- Stops a sliding bar from turning and ends its travel, on a hand-set slide in gritty spray.
- Datum: the bar's axis, with a mounting wall 20 mm behind it.
- The bar's keyway is 4.9 mm wide and 2.2 mm deep, in an 18 mm bar. Its straight part is 112.5 mm long, with round ends.
- The bar must travel 103 mm.
- The key lies on a flat seat 2.43 mm below the axis, 9 mm deep from the wall. Two M5 tapped holes in the seat, 4.5 mm from the wall and 11 mm apart along the bar, take the screws that hold both leaves.
- A second leaf lies on top and shares the keyway. It is 22 mm long, with a 4° slope underneath, and shifts 1 mm each way to set the play.
- Load: 2 N m about the bar while it slides. A clamp takes the working loads.
- Quantity: 150 a year.

Wear in the keyway would let the bar rock, so the play must be adjustable. This leaf is the lower half of a 4.87 mm pair. Its top slopes 4° to match the upper leaf, from about 1.7 to 3.2 mm thick. Shifting the other leaf by 1 mm changes the pair by 0.07 mm.

The nose enters the keyway and stops 0.3 mm short of its floor, so only the flanks bear. It is 10 mm long: with the small entry into the round ends, 113 mm less 10 gives the 103 mm of travel. I put it at the thick end. With the bar loaded at 8 mm radius, 2 N m is 250 N on the flank.

The base fills the 9 mm seat over 22 mm and has two plain 5.5 mm holes, so this leaf stays put while the other moves.

Phosphor bronze runs well on a steel bar. The leaf is milled, and its faces are ground.

The part in OpenSCAD (millimetres):

```openscad
// Guide key. Its nose runs in the bar's keyway, keeps the bar from turning and ends the slide's travel.
//
// The bar's axis runs along Y at x = 150, z = 2.435. The wall is at x = 130, the seat at z = 0, and y = 0 is the middle of the leaf.

$fn = 96;

CLEAR_5 = 5.5;  // clearance hole, medium
PAD_X = 130;
BAR_D = 18;
BAR_X = 150;
FOOT_X = 139;
GUIDE_KEY_T = 4.87;
GUIDE_KEY_Y0 = -2;
GUIDE_KEY_Y1 = 20;
GUIDE_KEY_NOSE = 10;
GUIDE_KEY_SCREWS = [4, 15];
GUIDE_KEY_X = 134.5;
WEDGE_ANGLE = 4;
KEYWAY_DEPTH = 2.2;

KEY_Y = (GUIDE_KEY_Y0 + GUIDE_KEY_Y1) / 2;
KEY_HALF = (GUIDE_KEY_Y1 - GUIDE_KEY_Y0) / 2;

tip = BAR_X - BAR_D / 2 + KEYWAY_DEPTH - 0.3;
slope = tan(WEDGE_ANGLE);
eps = 1;

module outline() {
    difference() {
        union() {
            translate([PAD_X, -KEY_HALF])
                square([FOOT_X - PAD_X, 2 * KEY_HALF]);
            translate([PAD_X, KEY_HALF - GUIDE_KEY_NOSE])
                square([tip - PAD_X, GUIDE_KEY_NOSE]);
        }
        for (y = GUIDE_KEY_SCREWS)
            translate([GUIDE_KEY_X, y - KEY_Y])
                circle(d = CLEAR_5);
    }
}

// Everything below the sloping top face
module wedge() {
    y = KEY_HALF + eps;
    translate([PAD_X - eps, 0, 0])
        rotate([90, 0, 90])
            linear_extrude(height = tip - PAD_X + 2 * eps)
                polygon([
                    [-y, -eps],
                    [y, -eps],
                    [y, GUIDE_KEY_T / 2 + slope * y],
                    [-y, GUIDE_KEY_T / 2 - slope * y]
                ]);
}

module leaf() {
    intersection() {
        linear_extrude(height = GUIDE_KEY_T)
            outline();
        wedge();
    }
}

leaf();
```
